Two of these hold the rider's grab bars above the console of a tracked carrier, one at each end of the bars. 60 a year.

Take the upper of two M8 bolts in the console's side as the datum; the other is 26 mm below it. The part lies on the side's outer face. Two bars of round tube, 25 mm in diameter with 2 mm walls, run across between the pair and end at their inner faces. The front bar is 44 mm forward and 158 mm up, the rear one 54 mm back and 144 mm up.

A rider who hangs back pulls the rear bar with 500 N, shared by both ends, though one end may take it all. Gloved hands slide over the edges. It lives outdoors and is hosed down.

The pull lies in the plane of the console's side, so a flat plate meets it edge on. I use 5 mm S235, laser-cut, tumbled to take the sharpness off its edges, and coated with the bars.

The neck is 40 mm wide. Half the pull, 250 N at 144 mm, gives 36 N m at the upper bolt. Less the 9 mm hole, the section there sees 27 MPa, and 55 MPa if one stalk takes everything.

Above the neck the plate spreads into a head, about 166 mm long before rounding, so that the full end of each bar lands on it and can be welded all round. About 3 mm of plate remains above the front bar. The bars then tie the two stalks into a frame against sideways pulls.

Every corner is rounded to 14 mm, for hands and sleeves.

The part in CadQuery (millimetres):

```python
"""Stalk. X runs backwards and Y up; the upper bolt, from which the brief measures, is at (1178, 912)."""

import cadquery as cq

CLEAR = {6: 6.6, 8: 9, 10: 11, 12: 13.5, 16: 17.5}  # ISO 273 medium
STALK_T = 5
STALK_BOLTS = [(1178, 912), (1178, 886)]

y = STALK_BOLTS[0][0]
stalk = (
    cq.Workplane("XY")
    .polyline([(y - 20, 868), (y + 20, 868), (y + 20, 995), (y + 86, 1045), (y + 66, 1082), (y - 60, 1086), (y - 80, 1045), (y - 20, 995)])
    .close()
    .extrude(STALK_T)
    .edges("|Z")
    .fillet(14)
    .faces(">Z")
    .workplane(origin=(0, 0, 0))
    .pushPoints(STALK_BOLTS)
    .hole(CLEAR[8])
)

result = stalk
```
